This is the vessel of a 20 L laboratory carboy that drains through a tap at its front. 20,000 a year. Heights are from the bench.

- Holds 20 L of water, buffer or ethanol; level visible, marked by the litre.
- Top: 83B neck, 89 mm buttress thread, 5.08 mm pitch, 76 mm bore, with a flat rim for a face seal. The cap rises 27 mm above the rim; 700 mm allowed in all.
- Front: a PP stub with a flat ring, 35 mm outside and 25 mm inside, axis 36 mm up, joins here without adhesive.
- The tap reaches 92 mm ahead of that ring's face on the vessel; 430 mm allowed in all, 230 mm wide.
- Lever and finger need clear room up to 110 mm high from 25 mm ahead of the face, and up to 92 mm closer in.
- Two handles, each good for 650 N.
- Empty mass under 1.7 kg with stub, cap and tap; steam at 121 °C, empty.

A large hollow piece with hollow handles, at this volume, is extrusion blow moulding. Natural PP bears the steam, shows the level and welds to the stub. A 3 mm wall over some 0.55 m² weighs 1.5 kg, which leaves 0.2 kg for stub, cap and tap.

The plan is a 338 mm circle with flats 206 mm apart. With the tap on its full end wall the length would pass 430 mm, so the lower front is set back 45 mm under a 42° overhang, which also gives the lever its room. A low flat pad there takes the stub and is drilled 25 mm.

The handles are 16 mm bows. Their 10 mm flats keep a 4 mm passage for air and for draining, and their feet flare into the end walls. The parting plane runs through neck, handles and pad, and the arched base grip sinks slightly towards it for draft.

The rim is blown 0.5 mm high and turned inward, then faced at 580 mm and bored, since a blown rim is not true enough to seal.

There is no fill line below the neck. At 510.5 mm it would stand where the vessel holds about 26 L: 6 L more than it is meant for, and 6 kg more to lift. The top litre mark, at 349 mm, shows the full 20 L.

The part in build123d (millimetres):

```python
"""Body."""

import functools
import math
from build123d import *

WALL = 3
BODY_R, HALF_W, CORNER_R, BASE_R = 169, 103, 26, 15
SHOULDER_Z, SHOULDER_SLOPE, SHOULDER_R = 405, 23, 33
TOWER_R, TOWER_TOP, TOWER_BLEND, TOWER_EDGE = 71, 533, 48, 12
RECESS_X, RECESS_Z, RECESS_CROWN, RECESS_SLOPE, RECESS_BLEND, OVERHANG_R = -124, 91, 500, 42, 8, 28
ARCH_H, ARCH_R, ARCH_BLEND = 22, 55, 25
ARCH_BOW = 1500  # the arch sinks toward the parting plane for draft
GRIP_Z, GRIP_R, GRIP_DEPTH, GRIP_EDGE = 45, 20, 18, 6  # rear finger groove for tipping
PANELS = [(234, 369), (151, 211)]  # from, to; panels and grooves repeat on the far face
PANEL_W, PANEL_DEPTH, PANEL_EDGE, PANEL_CORNER = 181, 4, 8, 12
GROOVES, GROOVE_R, GROOVE_DEPTH = [139.5, 222.5], 6, 3
HANDLE_X, HANDLE_Z, HANDLE_R, HANDLE_D, HANDLE_ARC, ROOT_R = 70, 423, 83, 16, 98, 4
FLARE_R, FLARE_L = 80, 28  # the handle's foot flares, so that its pull runs straight into the end wall
PINCH_ANGLES, PINCH_T, PINCH_L, PINCH_R = [2, 81], 10, 13, 3.5
TICK_W, TICK_DEPTH, TICK_SHORT, TICK_LONG = 1.6, 0.4, 8, 15
TICK_AT, TICK_ANGLE = (-128, -101, 0), 32  # the scale lies in an upright plane through the front corner
LOW_TICKS, TICK_PITCH, LITRES = [27.5, 46, 65, 83.5, 101.5, 119], 16.4, 20  # heights of the first litres, then the rise for each more
NECK_D = 89
LIP_D = 85
LIP_H = 6
RIM_Z = 580
RIM_BORE = 76
RIM_STOCK = 0.5
BOSS_Z, COLLAR_D, COLLAR_X = 36, 35, -135
COLLAR_L, PAD_BORE = 6, 25  # the stub's ring is 6 thick; the low pad behind it is blown with the body
PAD_X = COLLAR_X + COLLAR_L
THREAD_TOP = RIM_Z - LIP_H - (NECK_D - LIP_D) / 2
BOW = Plane.XZ.shift_origin((HANDLE_X, 0, HANDLE_Z))


def tan(angle):
    return math.tan(math.radians(angle))


def cos(angle):
    return math.cos(math.radians(angle))


def outline(*corners):
    """Adds a polygon to the open sketch; a third number rounds that corner."""
    with BuildSketch(mode=Mode.PRIVATE) as shape:
        Polygon(*[corner[:2] for corner in corners], align=None)
        for x, y, radius in (corner for corner in corners if any(corner[2:])):
            fillet(shape.vertices().sort_by_distance((x, y, 0))[0], radius)
    add(shape.sketch)


@functools.cache
def vessel(inset):
    """Tank, tower and neck as a plain solid, with every face moved in by inset."""
    def shoulder(r):
        return r - inset, SHOULDER_Z + (BODY_R - r + inset) * tan(SHOULDER_SLOPE) - inset / cos(SHOULDER_SLOPE)

    neck, lip, drop = NECK_D / 2 - inset, LIP_D / 2 - inset, inset * tan(22.5)
    front, knee, rim = RECESS_X + inset, RECESS_Z + inset * tan(45 - RECESS_SLOPE / 2), RIM_Z + RIM_STOCK - inset
    with BuildPart() as tank:
        with BuildSketch(Plane.XZ):
            outline((0, inset), (BODY_R - inset, inset), (*shoulder(BODY_R), SHOULDER_R - inset), (*shoulder(TOWER_R), TOWER_BLEND + inset),
                    (TOWER_R - inset, TOWER_TOP - inset, TOWER_EDGE - inset), (neck, TOWER_TOP + 1 - inset, 1.5 + inset),
                    (neck, THREAD_TOP - drop), (lip, RIM_Z - LIP_H - drop), (lip, rim), (0, rim))
        revolve(axis=Axis.Z)
        Box(4 * BODY_R, 2 * (HALF_W - inset), 4 * RIM_Z, mode=Mode.INTERSECT)
        # Recess for the spigot, under the overhanging front
        with BuildSketch(Plane.XZ):
            outline((front, -1), (front, knee, RECESS_BLEND + inset), (front - HALF_W, knee + HALF_W * tan(RECESS_SLOPE)), (front - HALF_W, -1))
        revolve(axis=Axis((RECESS_X + RECESS_CROWN, 0, 0), (0, 0, 1)), mode=Mode.SUBTRACT)
        fillet(tank.edges().filter_by(GeomType.BSPLINE).sort_by(Axis.X)[0], OVERHANG_R - inset)
        fillet(tank.faces().filter_by(Plane.XZ).edges().filter_by(lambda e: e.center().Z > inset + 1), CORNER_R - inset)
        # Arched grip across the base
        with Locations((0, 0, ARCH_H - ARCH_R + ARCH_BOW)):
            Torus(ARCH_BOW, ARCH_R + inset, rotation=(0, 90, 0), mode=Mode.SUBTRACT)
        fillet(tank.edges().group_by(Axis.Z)[0].sort_by(lambda e: e.center().length)[:2], ARCH_BLEND - inset)
        low = tank.edges().filter_by(lambda e: e.bounding_box().max.Z < 2 * ARCH_H)
        fillet(low.filter_by(lambda e: abs(e.center().X) > 1.2 * ARCH_R or abs(e.center().Y) > HALF_W / 2), BASE_R - inset)
        # Rear grip
        with Locations((BODY_R - GRIP_DEPTH + GRIP_R - ARCH_BOW, 0, GRIP_Z)):
            Torus(ARCH_BOW, GRIP_R + inset, rotation=(0, 0, 180), mode=Mode.SUBTRACT)
        fillet(tank.edges(Select.NEW), GRIP_EDGE - inset)
    return tank.part


def dents(inset):
    """The panels and grooves of both broad faces, as cutters."""
    with BuildPart() as cutters:
        with BuildSketch(Plane.XZ.offset(HALF_W - PANEL_DEPTH - inset)):
            for low, high in PANELS:
                with Locations((0, (low + high) / 2)):
                    RectangleRounded(PANEL_W + 2 * inset, high - low + 2 * inset, PANEL_CORNER + inset)
        extrude(amount=PANEL_EDGE + inset + 1)
        fillet(cutters.edges().group_by(Axis.Y)[-1], PANEL_EDGE + inset)
        for z in GROOVES:
            centre = (0, GROOVE_DEPTH - GROOVE_R - HALF_W, z)
            with BuildSketch(Plane(centre)):
                SlotOverall(PANEL_W + 2 * inset, 2 * (GROOVE_R + inset))
                split(bisect_by=Plane.XZ)
            revolve(axis=Axis(centre, (1, 0, 0)))
        mirror(about=Plane.XZ)
    return cutters.part


def handles(inset):
    """Two hollow round bows, each on a flared foot."""
    with BuildPart() as grips:
        with BuildSketch(BOW * Pos(HANDLE_R, 0) * Rot(X=90)):
            Circle(HANDLE_D / 2 - inset)
        revolve(axis=Axis(BOW.origin, BOW.z_dir), revolution_arc=HANDLE_ARC)
        with BuildSketch(BOW * Pos(HANDLE_R, 0)):
            Rectangle(HANDLE_D, FLARE_L, align=(Align.MIN, Align.MAX))
            with Locations((HANDLE_D / 2 + FLARE_R, 0)):
                Circle(FLARE_R + inset, mode=Mode.SUBTRACT)
        revolve(axis=Axis((HANDLE_X + HANDLE_R, 0, 0), (0, 0, 1)))
        mirror(about=Plane.YZ)
    return grips.part


def pinches(inset):
    """The flats near both ends of each handle, as cutters. The handle is blown, and drains, between them."""
    with BuildPart() as cutters:
        with BuildSketch(*[BOW * Rot(Z=angle) * Pos(HANDLE_R, 0, (PINCH_T + PINCH_L) / 2) * Rot(Y=90) for angle in PINCH_ANGLES]):
            RectangleRounded(PINCH_L + 2 * inset, PINCH_L + 2 * inset, PINCH_R + inset)
        extrude(amount=HANDLE_D / 2 + ROOT_R, both=True)
        mirror(about=Plane.XZ)
        mirror(about=Plane.YZ)
    return cutters.part


@functools.cache
def blown(inset):
    """The body as a solid: its outside at inset 0, its room at inset WALL."""
    with BuildPart() as body:
        add(vessel(inset))
        add(dents(inset), mode=Mode.SUBTRACT)
        if not inset:
            fillet([e for face in body.faces().filter_by(Plane.XZ) for wire in face.inner_wires() for e in wire.edges()], WALL)
        # Flat pad for the boss
        with Locations(Location((PAD_X + inset, 0, BOSS_Z), (0, 90, 0))):
            Cylinder(COLLAR_D / 2 - inset, COLLAR_D)
            fillet(body.edges(Select.NEW), ROOT_R + inset)
            Cylinder(COLLAR_D, COLLAR_D, align=(Align.CENTER, Align.CENTER, Align.MAX), mode=Mode.SUBTRACT)
        add(handles(inset))
        fillet(body.edges(Select.NEW), ROOT_R + inset)
        add(pinches(inset), mode=Mode.SUBTRACT)
    return body.part


@functools.cache
def body_outside():
    """The outside, with its litre ticks; the top one is the full mark."""
    heights = LOW_TICKS + [LOW_TICKS[-1] + k * TICK_PITCH for k in range(1, LITRES - len(LOW_TICKS) + 1)]
    with BuildPart() as marks:
        with BuildSketch(Plane(TICK_AT, x_dir=(-tan(TICK_ANGLE), 1, 0), z_dir=(1, tan(TICK_ANGLE), 0))):
            for litres, z in enumerate(heights, 1):
                with Locations((0, z)):
                    SlotOverall(TICK_SHORT if litres % 5 else TICK_LONG, TICK_W)
        extrude(amount=2 * CORNER_R, both=True)
        add(vessel(TICK_DEPTH), mode=Mode.SUBTRACT)
    return blown(0) - marks.part


with BuildPart() as body:
    add(body_outside())
    add(blown(WALL), mode=Mode.SUBTRACT)
    with Locations((PAD_X, 0, BOSS_Z)):
        Cylinder(PAD_BORE / 2, 4 * WALL, rotation=(0, 90, 0), mode=Mode.SUBTRACT)
    # The neck's bore and faced rim
    with Locations((0, 0, RIM_Z)):
        Cylinder(RIM_BORE / 2, 4 * WALL, mode=Mode.SUBTRACT)
        Cylinder(NECK_D / 2, WALL, align=(Align.CENTER, Align.CENTER, Align.MIN), mode=Mode.SUBTRACT)

result = body.part
```
